Two hollow welded bearing stands, each up to 200 kg with its fittings, are lifted into a machine by a pair of M12 eye bolts with 20 mm studs, and this piece closes the stand at the top and takes them. It fits between a front and a rear wall 157 mm apart, lies on two side walls, and is 400 mm long like the stand. One of the stands also has a hood, whose 230 mm wide lip lies centred on the top along the rear wall and needs two M6 threads, 200 mm apart and 12 mm from that wall; 100 pieces a year.

Lifting decides the thickness. In 15 mm S235 the M12 eyes find more than eight turns of thread, so no nuts are needed inside a closed box. Each eye carries half of 200 kg, about 1 kN, and the walls welded along both long edges are never more than 79 mm away.

The eyes sit on a diagonal through the middle, 316 mm apart. The one near the rear wall is 150 mm off centre, past the end of the hood's lip at 115 mm, so the hood can stay on during a lift.

Both stands get the same plate, and on the one without a hood the two M6 threads stay empty. It is laser-cut, drilled in a jig, and painted with the stand.

The part in build123d (millimetres):

```python
"""Stock top."""

from collections import namedtuple
from math import radians, tan
from build123d import *

Thread = namedtuple("Thread", "pitch clear head key")
THREADS = {3: Thread(0.5, 3.4, 5.5, 2.5), 4: Thread(0.7, 4.5, 7, 3), 5: Thread(0.8, 5.5, 8.5, 4), 6: Thread(1, 6.6, 10, 5),
           8: Thread(1.25, 9, 13, 6), 10: Thread(1.5, 11, 16, 8), 12: Thread(1.75, 13.5, 18, 10), 16: Thread(2, 17.5, 24, 14),
           20: Thread(2.5, 22, 30, 17)}
STOCK_X = (1200, 1390)
STOCK_W = 400
STOCK_FACE_T = 25
STOCK_SHEET = 8
STOCK_TOP_T = 15
EYE_AT = (50, 150)
HOOD_BOLTS = 200
STOCK_GAP = STOCK_X[1] - STOCK_X[0] - STOCK_FACE_T - STOCK_SHEET
WAYS = {"+X": (1, 0, 0), "-X": (-1, 0, 0), "+Y": (0, 1, 0), "-Y": (0, -1, 0), "+Z": (0, 0, 1), "-Z": (0, 0, -1)}
CUT = Mode.SUBTRACT


def on(way, x=0, y=0, z=0):
    """A plane through a point that looks along an axis. Sketches on +X read (y, z), on -Y (x, z), on +Z (x, y)."""
    return Plane((x, y, z), (0, 1, 0) if way[1] == "X" else (1, 0, 0), WAYS[way])


def at(plane, u=0, v=0, w=0, turn=0):
    """The plane shifted along its own axes and turned about its normal."""
    return Plane(plane.location * Pos(u, v, w) * Rot(0, 0, turn))


def pair(plane, w=0, h=0):
    return [at(plane, s * w / 2, s * h / 2) for s in (-1, 1)]


TOP = on("+Z")


def oblong(w, h, r=0, u=0, v=0, bevel=0):
    with BuildSketch() as s:
        with Locations((u, v)):
            RectangleRounded(w, h, r) if r else Rectangle(w, h)
        if bevel:
            chamfer(s.vertices(), bevel)
    return s.sketch


def outline(*points):
    """A polygon; a third number rounds that corner."""
    area = sum(a[0] * b[1] - a[1] * b[0] for a, b in zip(points, points[1:] + points[:1]))
    with BuildSketch() as s:
        Polygon(*[p[:2] for p in (points if area > 0 else points[::-1])], align=None)
        for p in points:
            if len(p) > 2:
                fillet(s.vertices().sort_by_distance((*p[:2], 0))[0], p[2])
    return s.sketch


FEATURES = []


def listed(kind, **sizes):
    FEATURES.append(dict(kind=kind, **sizes))


def pad(plane, sketch, start, end, mode=Mode.ADD):
    extrude(plane.offset(start) * sketch, end - start, dir=plane.z_dir, mode=mode)


def plate(sketch, t):
    listed("flat", face=sketch.face(), t=t, bends=[])
    pad(TOP, sketch, 0, t)


def sink(places, *points):
    tool = Solid.revolve((Plane.XZ * outline(*points)).face(), 360, Axis.Z)
    add([p.location * tool for p in places], mode=CUT)


def finished_hole(kind, places, d, core, depth, run_out):
    listed(kind, places=places, d=d, core=core, depth=depth, run_out=run_out)
    floor = [(core / 2, -depth), (core / 2, -depth - run_out), (0, -depth - run_out - core / 2 * tan(radians(31)))] if run_out else [(0, -depth)]
    sink(places, (0, 0), (d / 2, 0), (d / 2, -depth), *floor)


def tapped(places, m, depth, through=False):
    finished_hole("tap", places, m, m - THREADS[m].pitch, depth, 0 if through else 3 * THREADS[m].pitch)


top = TOP.offset(STOCK_TOP_T)
with BuildPart() as p:
    plate(oblong(STOCK_GAP, STOCK_W), STOCK_TOP_T)
    tapped(pair(top, 2 * EYE_AT[0], -2 * EYE_AT[1]), 12, STOCK_TOP_T, True)
    tapped(pair(at(top, 12 - STOCK_GAP / 2), 0, HOOD_BOLTS), 6, STOCK_TOP_T, True)

result = p.part
```
